Each leg of a truck-mounted manipulator ends in a foot that swings on a 50 mm cross pin, and two of these parts, one on each side, guide that pin in the sliding jack; 96 are needed a year. Measured from the leg's middle plane, the jack cylinder's rod eye fills the first 23 mm, a 12 mm lug of the jack starts at 60 mm, and the foot's side plate starts at 80 mm. The cylinder carries the push along the leg, which leaves up to 57 kN across it for the pair; the foot turns slowly, by up to 55° either way, in mud and water.

Half of the 57 kN comes to each side, so the pin wants a long bearing rather than a 12 mm plate. The boss fills the space from 23.5 to 79 mm, which makes it 55.5 mm long. It stays 0.5 mm off the rod eye and 1 mm off the foot's plate, and so also keeps the eye central. The pressure is 28,500 / (50 × 55.5) = 10 MPa, low enough for a steel pin in plain steel at such slow, rare movement; a bush would add a part without need.

It is turned from S355 and welded into the lug. The outside is 88 mm: a wall of 19 mm keeps the weld's heat and pull away from the 50 mm bore. Both ends have 1 mm chamfers, inside and out, so that the pin finds its way through.

The model, in CadQuery:

```python
"""Foot boss. Z runs along the pin, outward; z = 0 is the end by the rod eye, 23.5 mm from the leg's middle plane."""

import cadquery as cq

LEAD_IN = 1
TILT_PIN = 50
TILT_HUB_D = 88
JACK_PLAY = 1
FOOT_HALF = 80
JACK_RAM_EYE_W = 46


def ring(outside, bore, length):
    """A turned sleeve from z = 0 up, with a lead-in at each edge."""
    return (
        cq.Workplane("XY")
        .circle(outside / 2)
        .circle(bore / 2)
        .extrude(length)
        .faces("|Z")
        .edges()
        .chamfer(LEAD_IN)
    )


result = ring(TILT_HUB_D, TILT_PIN, FOOT_HALF - JACK_PLAY - JACK_RAM_EYE_W / 2 - 0.5)
```
